Two recoiling water disruptors on a robot's arm are aimed by hand before each run. This part carries their clamp and an aiming camera, and tilts against a fixed steel hanger.

Seen from the right, with sizes in mm forward and up from the tilt axis:
- A 12 mm bolt on the axis passes the hanger and threads into the clamp.
- The hanger's flat face is 50 wide, centred at −11. A 10 mm carriage bolt stands fixed in it, 62 from the axis, at 111° from forward.
- The clamp has one more thread, M8, at (0, 19). The camera has M6 threads at (−32, 92) and (−14, 128).
- Clamp and camera lie on the side away from the hanger. The clamp's end face reaches 28 above the axis.
- Tilt is 70°, raising the muzzles forward, with a firm stop at each end.
- A shot pushes with 2.1 kN, 24 ahead of the axis and, depending on the barrel, 41 or 145 out from the hanger's face. It may briefly double.
- Outdoors, 25 a year.

A flat plate clamped between hanger and clamp keeps the recoil's path short. I cut it from 10 mm S355, as the slot's ends serve as stops and take knocks.

The slot is an arc of 62 mm radius about the axis, 11 mm wide, and lets the carriage bolt travel 70°. The bolt's square neck can't turn in it, so its nut is tightened with one spanner.

A doubled shot gives 4.2 kN × 24 mm = 101 N m about the axis. The carriage bolt, tightened to about 25 kN, holds 25 × 0.15 × 62 = 230 N m by friction alone; the axis bolt adds to that.

The far barrel also prises the clamp away from the hanger, with 4.2 kN × 145 mm = 609 N m. Over the 28 mm between the clamp's upper edge and the axis bolt, that pulls the bolt with 22 kN. It must therefore be of class 8.8 and tightened to about 35 kN before each run.

The plate slides on the hanger, so the clamp's and camera's screws are countersunk, with heads 0.3 mm below the face. The M8 countersink is 5 mm deep and leaves 5 mm of steel under it. Laser cutting makes outline and slot in one go; drilling, countersinking and zinc plating follow.

CAD program (CadQuery, mm):

```python
"""Tool carrier. Tilts with the clamp, the aiming camera and its lamp; the ends of its slot are the stops.
y runs forward and z up, with the tilt axis at y = 412, z = 582; the face at x = 10 lies on the hanger."""

from math import atan2, cos, degrees, radians, sin
import cadquery as cq


def polar(r, angle, centre=(0, 0)):
    return centre[0] + r * cos(radians(angle)), centre[1] + r * sin(radians(angle))


def swung(point, angle, centre=(0, 0)):
    """A point of a frame that stands at centre and is turned by angle."""
    return polar(point[1], angle + 90, polar(point[0], angle, centre))


HANGER_FOOT = 564
TOOL_CARRIER_T = 10
TOOL_Y = 436
TOOL_Z = 590
SADDLE_PIVOT = (-24, -8)
SADDLE_SCREW = (-24, 11)
TOOL_PIVOT, TOOL_TILT, LOCK_R, LOCK_ANGLE, LOCK_D = swung(SADDLE_PIVOT, 0, (TOOL_Y, TOOL_Z)), 70, 62, 111, 10
AIM_SCREWS = [(380, 674), (398, 710)]

HEADS = {"ISO10642": {5: (11.2, 3.1, 3), 6: (13.4, 3.7, 4), 8: (17.9, 4.95, 5)}}
SUNK = 0.3  # a countersunk head lies so far under a face that slides

face, half = cq.Workplane("YZ", origin=(TOOL_CARRIER_T, 0, 0)), LOCK_D / 2
over = degrees(atan2(half + 0.1, LOCK_R - half))

# plate, with corners (y, z, radius)
corners = [(364, 724, 8), (414, 724, 8), (478, 636, 20), (478, 608, 10), (436, HANGER_FOOT, 8), (394, HANGER_FOOT, 8), (364, 612, 20)]
carrier = cq.Workplane("YZ").polyline([(y, z) for y, z, _ in corners]).close().extrude(TOOL_CARRIER_T)
for y, z, r in corners:
    carrier = carrier.edges(cq.selectors.NearestToPointSelector((TOOL_CARRIER_T / 2, y, z))).fillet(r)

# curved slot about the tilt axis
inner, outer = LOCK_R - (LOCK_D + 1) / 2, LOCK_R + (LOCK_D + 1) / 2
start, end = LOCK_ANGLE - TOOL_TILT - over, LOCK_ANGLE + over
middle = (start + end) / 2
carrier = (
    carrier.copyWorkplane(face)
    .moveTo(*polar(inner, start, TOOL_PIVOT))
    .threePointArc(polar(inner, middle, TOOL_PIVOT), polar(inner, end, TOOL_PIVOT))
    .lineTo(*polar(outer, end, TOOL_PIVOT))
    .threePointArc(polar(outer, middle, TOOL_PIVOT), polar(outer, start, TOOL_PIVOT))
    .close()
    .cutBlind(-TOOL_CARRIER_T)
)

carrier = carrier.copyWorkplane(face).pushPoints([TOOL_PIVOT]).hole(12.2)
for d, hole, spots in ((6, 6.6, AIM_SCREWS), (8, 8.5, [swung(SADDLE_SCREW, 0, (TOOL_Y, TOOL_Z))])):
    carrier = carrier.copyWorkplane(face).pushPoints(spots).cskHole(hole, HEADS["ISO10642"][d][0] + 2 * SUNK, 90)

result = carrier
```
